A stepper motor turns a removable cell carousel, and this part joins the two. Take the end of the motor's shaft as datum, heights upwards.

- Shaft: 5 mm, with a flat 2 mm from its axis along the top 19 mm. The bench plate lies 21 mm below the datum.
- Carousel: rests at height 25.5, centred by a 24.1 mm bore round the top few millimetres of this part. A slot 3.2 mm wide at 8.5 mm radius takes a 3 mm pin, which sets the angle.
- Clamping: a captive M6 screw ends 8 mm below the carousel's seat and undoes in five turns. Its 10 mm retaining washer dips 0.3 mm below the seat. If the carousel is put on at a wrong angle, the screw must not start.
- Light beam: passes at height 5, 10.3 mm from the axis. Keep 4 mm round it clear.
- A splash tub with a 26.7 mm hole lifts off over everything.

The screw pulls with about 200 N. Spills of water or ethanol are likely. Quantity: 3,000 a year.

Runout here moves every cell, so the hub is turned, with stem, rim and motor bore cut in one chucking. Stainless 303 machines well and stands the spills.

The stem is 12 mm across, which leaves 4.3 mm to the beam's axis. Above the beam it widens to a 24 mm platter that centres the carousel and still passes the tub's hole. A 1 mm chamfer helps the carousel on.

The bore is 5.02 mm and 19 mm deep with a flat bottom, so the hub sits on the shaft's end and its height needs no setting. An M3 set screw bears on the shaft's flat.

The M6 thread starts 3.5 mm below the seat, under a recess 11.5 mm wide that also takes the washer. The screw engages 4.5 mm, so five turns free it. The pin's hole is 6 mm deep, so a 12 mm pin stands 6 mm proud. A carousel riding on it holds the screw's tip 1.5 mm short of the thread.

The model, in build123d:

```python
"""Hub. Its lower end is at z = 0, so the brief's datum, the end of the motor's shaft, is at z = 19.

The constants ending in _Z are heights above the table under the instrument, where the shaft's end is at 101.
"""

from math import radians, tan
from build123d import *

ADD = Mode.ADD
CUT = Mode.SUBTRACT
UP = (Align.CENTER, Align.CENTER, Align.MIN)
WALL = 3
BENCH_Z = 80
UNDER_Z = BENCH_Z - WALL
CAROUSEL_Z = 135
CAROUSEL_T = 2.5
KNOB_TURNS = 5
HUB_Z, HUB_D, PLATTER_D, PLATTER_H, HUB_PIN_R, HUB_SET = 82, 12, 24, 11, 8.5, 14
HUB_PIN_H = KNOB_TURNS + 1  # a carousel that rides on the pin keeps the knob's screw out of its thread
PLATTER_Z = CAROUSEL_Z - CAROUSEL_T - HUB_PIN_H
HUB_L = PLATTER_Z - HUB_Z
HUB_RECESS_D, HUB_RECESS, HUB_THREAD, HUB_DRILL = 11.5, 3.5, 13, 17
SHAFT_D = 5
SHAFT_L = 24
SHAFT_Z = UNDER_Z + SHAFT_L  # the hub sits on the end of the motor's shaft


def peg(points, d, root, tip, mode=ADD, draft=0.6):
    """Round bosses or cored holes, d across at the root and narrowing to the tip."""
    h = abs(tip - root)
    with Locations([Location((*p, root), (0 if tip > root else 180, 0, 0)) for p in points]):
        if draft:
            Cone(d / 2, d / 2 - h * tan(radians(draft)), h, align=UP, mode=mode)
        else:
            Cylinder(d / 2, h, align=UP, mode=mode)


def rod(d, z0, z1):
    peg([(0, 0)], d, z0, z1, draft=0)


def bore(d, z0, z1, points=((0, 0),)):
    peg(points, d, z0, z1, CUT, 0)


def cross_hole(z, toward=(1, 0, 0)):
    """M3 thread for a set screw."""
    add(Solid.make_cylinder(1.5, 12, Plane((0, 0, z), z_dir=toward)), mode=CUT)


with BuildPart() as p:
    rod(HUB_D, 0, HUB_L)
    rod(PLATTER_D, HUB_L - PLATTER_H, HUB_L)
    chamfer(p.edges().sort_by(Axis.Z)[-1], 1)
    bore(SHAFT_D + 0.02, 0, SHAFT_Z - HUB_Z)
    bore(HUB_RECESS_D, HUB_L, HUB_L - HUB_RECESS)
    bore(6, HUB_L, HUB_L - HUB_THREAD)
    bore(5, HUB_L, HUB_L - HUB_DRILL)
    bore(2.98, HUB_L, HUB_L - HUB_PIN_H, [(HUB_PIN_R, 0)])
    cross_hole(HUB_SET)

result = p.part
```
